Draughts must be kept away from the heated platen in a thermal cycler's lid, so that nothing condenses under the sample caps. The seal for this sits in a groove in the lid's underside, 2.2 mm wide, 3 mm deep and 148.7 x 107.7 mm outside with corners of about 6 mm, and closes on a flat deck 4 mm below, round a 143 x 101 mm opening on the same centre; the lid can be pushed 0.8 mm lower as it latches. The platen, 10 to 13 mm inside the groove, reaches 110 °C, the lid is shut by hand, surfaces are wiped with 70% ethanol, and 1,500 seals are needed a year.

The seal must touch all round without making the lid hard to shut, so it works by bending a thin lip. The lip hangs 4.8 mm below the groove's mouth across a 4 mm gap, which bends it by 0.8 mm, or up to 1.6 mm when the lid is pushed down to latch. It is about 0.5 mm thick and already slanted, so it folds aside easily.

It slants outward by 4.2 mm and lands on solid deck about 7 mm outside the opening. Slanted inward by as much, it would hang over the opening.

The foot is 2.5 mm wide in a 2.2 mm groove. That squeeze holds it without glue.

Silicone stays elastic beside a 110 °C platen and withstands wiping with ethanol. Compression moulding makes the ring in one piece, with no joint to leak at a corner.

The part in CadQuery (millimetres):

```python
"""Lid seal. The foot is pressed into the groove in the lid's underside."""

import cadquery as cq

SEAL = (149, 108)
SEAL_R = 6
SEAL_W = 2.5
SEAL_GROOVE = 3
LIP_OUT, LIP_H, LIP_W = 4.2, 4.8, 0.7  # the seal's lip as moulded

x, y = SEAL[0] / 2, SEAL[1] / 2
ring_line = (
    cq.Workplane("XY")
    .moveTo(x, 0)
    .lineTo(x, y - SEAL_R)
    .tangentArcPoint((-SEAL_R, SEAL_R))
    .lineTo(-x + SEAL_R, y)
    .tangentArcPoint((-SEAL_R, -SEAL_R))
    .lineTo(-x, -y + SEAL_R)
    .tangentArcPoint((SEAL_R, -SEAL_R))
    .lineTo(x - SEAL_R, -y)
    .tangentArcPoint((SEAL_R, SEAL_R))
    .close()
)

result = (
    cq.Workplane("XZ")
    .polyline([
        (x, SEAL_GROOVE),
        (x - SEAL_W, SEAL_GROOVE),
        (x - SEAL_W, 0),
        (x - LIP_W, 0),
        (x + LIP_OUT - LIP_W, -LIP_H),
        (x + LIP_OUT, -LIP_H),
        (x, 0),
    ])
    .close()
    .sweep(ring_line)
)
```
